A cap closes the front of a tensioner pulley's bearing. It is held by a standing washer and does not turn; a mechanic must be able to prise it off with a screwdriver.

From the bearing's front face, positive outward:
- Washer: 49.8 mm across, brim from +2.3 to +3.3, free underneath.
- Bolt head in the middle: 22 mm across, up to +4.
- Turning rivet heads: from radius 24.25 outward, up to −1.2.
- Turning pulley rim: 72 mm inside, front edge at +6.5. The cap should not stand out beyond it.

It sees grit, salt water and −40 to 120 °C, and must not drop off as it swells and shrinks. Plan for 150,000 a year.

PA6 is tough enough to snap on and be prised off, and a single moulding does everything. The cap is 52 mm across with a 1.4 mm top. Its front is at +6.1, just behind the rim, and its inside at +4.7 clears the bolt head. The skirt ends at −0.4, so the rivet heads pass 0.8 mm below it.

Three beads, each 14° long, reach 0.8 mm under the brim, so that heat, damp and scatter can't use up the hold. A long ramp leads each one on. Its holding face is at 45°, which lets the bead strip off the mould's core and lets the cap come off when prised. Between the beads, three pads rest on top of the brim and stop the cap from going on too far. A notch in the skirt's edge, 6 mm wide and 1.5 high, takes the screwdriver.

CAD program (FreeCAD, mm):

```python
"""Dust cap. Its beads snap under the shield washer's brim, pads between them rest on it, and its skirt clears the turning rivets.

Heights count from the bearing's middle, 6 mm behind its front face."""

from math import radians, tan
import FreeCAD as App
import Part
from FreeCAD import Vector

BLEND = 1
BEARING_W = 12
CAP_D, CAP_FLAT_D, CAP_BEVEL, CAP_TOP = 52, 46, 1.8, 12.1
CAP_WALL, BARB, CAP_HEM = 1.4, 0.8, 5.6
BEADS, BEAD_SPAN = 3, 14
PRY_W, PRY_H, PRY_ANGLE = 6, 1.5, 150  # notch for a screwdriver
SHIELD_D = 49.8
SHIELD_T = 1
SHIELD_RISE = 2.3

ORIGIN, AXIS = Vector(0, 0, 0), Vector(0, 0, 1)


def lean(height, angle):
    return height * tan(radians(angle))


def ring(*corners, span=360):
    """A section of (r, z), revolved about z."""
    points = [Vector(r, 0, z) for r, z in corners]
    return Part.Face(Part.makePolygon(points + points[:1])).revolve(ORIGIN, AXIS, span)


def round_edge(shape, z, radius):
    """Fillet the round edge at height z."""
    centre = Vector(0, 0, z)
    edge = min(shape.Edges, key=lambda e: e.CenterOfMass.distanceToPoint(centre))
    return shape.makeFillet(radius, [edge])


def pry_notch():
    x, half, top = CAP_D / 2 - 3, PRY_W / 2, CAP_HEM + PRY_H
    half_top = half - lean(PRY_H, 5)
    points = [Vector(x, -half, CAP_HEM), Vector(x, half, CAP_HEM), Vector(x, half_top, top), Vector(x, -half_top, top)]
    notch = Part.Face(Part.makePolygon(points + points[:1])).extrude(Vector(6, 0, 0))
    return notch.rotated(ORIGIN, AXIS, PRY_ANGLE)


outer_r, flat_r, snap_r = CAP_D / 2, CAP_FLAT_D / 2, SHIELD_D / 2 + 0.1
brim_z, under = BEARING_W / 2 + SHIELD_RISE, CAP_TOP - CAP_WALL
bevel_z, rest_z = CAP_TOP - CAP_BEVEL, brim_z + SHIELD_T

cap = ring((0, CAP_TOP), (flat_r, CAP_TOP), (outer_r - lean(bevel_z - CAP_HEM, 0.5), bevel_z), (outer_r, CAP_HEM),
           (snap_r + 0.1, CAP_HEM), (snap_r, bevel_z - 0.6), (flat_r - 0.3, under), (0, under))
# The centre of a round edge lies on the axis
cap = round_edge(cap, bevel_z - 0.6, 0.5)
cap = round_edge(cap, under, BLEND)
# The seam of the round faces goes to the middle of a pad, which covers it at the fillet
cap = cap.rotated(ORIGIN, AXIS, 180 / BEADS + BEAD_SPAN / 2)

# Each bead has a long lead-in, and holds with a 45 degree face that also strips off the core
bead_r, crest_z = SHIELD_D / 2 - BARB, brim_z - BARB
bead = ring((snap_r + 0.2, CAP_HEM), (snap_r + 0.2, brim_z + 0.3), (bead_r, crest_z), (bead_r, crest_z - 0.2), span=BEAD_SPAN)
pad = ring((flat_r + 0.5, rest_z), (snap_r + 0.3, rest_z), (snap_r + 0.3, bevel_z), (flat_r + 0.4, under), span=BEAD_SPAN)
for i in range(BEADS):
    angle = i * 360 / BEADS
    cap = cap.fuse(bead.rotated(ORIGIN, AXIS, angle))
    cap = cap.fuse(pad.rotated(ORIGIN, AXIS, angle + 180 / BEADS))

result = cap.cut(pry_notch()).removeSplitter()
Part.show(result)
```
